- The face to which users bolt tools on a 5 kg robot arm: ISO 9409-1-50-4-M6. That means a 63 mm boss, a 31.5 mm recess, four M6 threads and a 6 mm pin hole on a 50 mm circle.
- Datum: the top of the ring that carries it, 89 mm across, with a 74 mm bore 4 mm deep.
- The ring has six M3 threads on an 81 mm circle. A 4 mm pin on that circle, midway between two threads, stands 2.5 mm proud. Seen from the tool, the 6 mm pin hole lies 120° clockwise from it.
- A connector inside the ring reaches to 3.7 mm below the datum.
- Torque 70 N m at peak.
- Coolant may stand on the tool side; electronics lie behind. IP54.
- 800 a year.

The standard fixes the front, and the connector limits the back. I let the spigot go 3.4 mm into the ring, which clears the connector by 0.3 mm.

The face stands 11 mm above the ring, so the part is 14.4 mm thick at the M6 threads. They are 10.6 mm deep, in flat-bottomed holes of 12.8 mm, and 1.6 mm of metal remains below them. No coolant gets through a thread.

The spigot is 73.97 mm across and has a groove for an O-ring with 1 mm cord, squeezed 20% in the 74 mm bore. The six M3 heads sink 3.2 mm into a 5.8 mm rim, outside the boss and below any tool. At peak they share 70 / 0.0405 = 1730 N, or 288 N each. The clamped faces carry it by friction if the screws are of class 12.9: at 2 N m each clamps with some 3300 N, which holds 500 N at a friction of 0.15. Class 8.8, at 1.2 N m, would hold only 300 N. The pin hole sets the angle.

Boss, recess and spigot must run true, so I turn it from 6061, then drill, ream and anodise it.

CAD program (build123d, mm):

```python
"""Tool flange. Z points to the tool; the datum, the top of the ring, lies at Z = 92.5."""

import math
from types import SimpleNamespace
from build123d import *

FLANGE_REACH = 103.5
WRIST_R = 44.5
COARSE = {2.5: 0.45, 3: 0.5, 4: 0.7, 5: 0.8, 6: 1, 8: 1.25}
CLEAR = {2.5: 2.9, 3: 3.4, 4: 4.5, 6: 6.6, 8: 9}
PLAY = 0.03  # off each spigot


def polar(r, angle):
    return r * math.cos(math.radians(angle)), r * math.sin(math.radians(angle))


def circle_of(count, d, start=0):
    return [polar(d / 2, start + 360 * k / count) for k in range(count)]


def broken(profile):
    """Corners (r, z) or (r, z, chamfer) as a plain outline."""
    points = []
    for before, corner, after in zip([profile[-1], *profile], profile, [*profile[1:], profile[0]]):
        if len(corner) == 2:
            points.append(corner)
        else:
            points += [tuple(c + (o - c) * corner[2] / math.dist(corner[:2], other[:2]) for c, o in zip(corner[:2], other)) for other in (before, after)]
    return points


def section(profile):
    return Face(Wire.make_polygon([(r, 0, z) for r, z in broken(profile)]))


def annulus(bore, d, z0, z1):
    return section([(bore / 2, z0), (d / 2, z0), (d / 2, z1), (bore / 2, z1)])


def groove(d, front, rear):
    return annulus(d, 2 * d, front, rear)


def turned(profile, cove=0):
    """cove: a radius in the profile's second corner."""
    face = section(profile)
    if cove:
        face = face.fillet_2d(cove, face.vertices().sort_by_distance((profile[1][0], 0, profile[1][1]))[:1])
    return Solid.revolve(face, 360, Axis.Z)


def holes(plane, spots, top, d, depth, kind="drill", through=False, head=None, pitch=None, sink=0, runout=3):
    """Like holes that go down into a plane from the height top. kind: drill, ream or tap; head: a counterbore's diameter and depth; sink: a countersink's diameter;
    runout: pitches drilled past a blind thread."""
    pitch = pitch or COARSE.get(d)
    core = round(d - pitch, 2) if kind == "tap" else d - 0.2 if kind == "ream" else d
    drilled = depth if through or kind == "drill" else depth + (runout * pitch if kind == "tap" else 1)
    return SimpleNamespace(plane=plane, spots=spots, top=top, d=d, depth=depth, kind=kind, through=through, head=head, pitch=pitch, core=core, drilled=drilled, sink=sink)


def drillings(sets):
    tools = []
    for h in sets:
        mouth = [(h.head[0] / 2, 3), (h.head[0] / 2, -h.head[1]), (h.d / 2, -h.head[1])] if h.head else [(h.sink / 2 + 0.2, 0.2), (h.d / 2, (h.d - h.sink) / 2)] if h.sink else [(h.d / 2, 0.2)]
        tip = [(h.core / 2, -h.depth), (h.core / 2, -h.drilled)] if h.drilled > h.depth else []
        end = h.depth + 0.2 * h.through
        tool = turned([(0, mouth[0][1]), *mouth, (h.d / 2, -end), *tip, (0, -max(end, h.drilled))])
        tools += [h.plane.location * Pos(x, y, h.top) * tool for x, y in h.spots]
    return tools


def facing(origin, way, x_dir=(1, 0, 0)):
    return Plane(origin, x_dir=x_dir, z_dir=way)


UP, DOWN = Plane.XY, facing((0, 0, 0), (0, 0, -1))
DOWEL_D = 4
RING_END = 92.5
PLATE_END = 98.3
RING_BORE_D = 74
PLATE_CIRCLE = 81
PLATE_SPOTS = circle_of(6, PLATE_CIRCLE, 30)
FLANGE_PIN_ANGLE, FLANGE_PIN_PROUD = 120, 2.5  # a diamond pin clocks the tool flange to the flange ring
FLANGE_PIN = circle_of(1, PLATE_CIRCLE, FLANGE_PIN_ANGLE)
BOSS, RECESS, TOOL_SPOTS, TOOL_PIN = 63, 31.5, circle_of(4, 50, 45), circle_of(1, 50)
TOOL_FLANGE = [(0, FLANGE_REACH - 6), (RECESS / 2, FLANGE_REACH - 6), (RECESS / 2, FLANGE_REACH, 0.5), (BOSS / 2, FLANGE_REACH, 0.5), (BOSS / 2, PLATE_END), (WRIST_R, PLATE_END, 0.5), (WRIST_R, RING_END, 0.3),
               ((RING_BORE_D - PLAY) / 2, RING_END), ((RING_BORE_D - PLAY) / 2, RING_END - 3.4, 0.4), (0, RING_END - 3.4)]
FLANGE_GROOVE = (RING_BORE_D - 1.6, RING_END - 0.9, RING_END - 2.4)  # for an O-ring 72 x 1
TOOL_FLANGE_HOLES = [holes(UP, TOOL_SPOTS, FLANGE_REACH, 6, 10.6, "tap", runout=2.2), holes(UP, TOOL_PIN, FLANGE_REACH, 6, 7, "ream"),
                     holes(UP, PLATE_SPOTS, PLATE_END, CLEAR[3], PLATE_END - RING_END, through=True, head=(6, 3.2))]
FLANGE_PIN_HOLE = holes(DOWN, [(x, -y) for x, y in FLANGE_PIN], -RING_END, DOWEL_D + 0.02, FLANGE_PIN_PROUD + 0.2, "ream")

with BuildPart() as flange:
    revolve(section(TOOL_FLANGE), Axis.Z)
    revolve(groove(*FLANGE_GROOVE), Axis.Z, mode=Mode.SUBTRACT)
    add(drillings([*TOOL_FLANGE_HOLES, FLANGE_PIN_HOLE]), mode=Mode.SUBTRACT)

result = flange.part
```
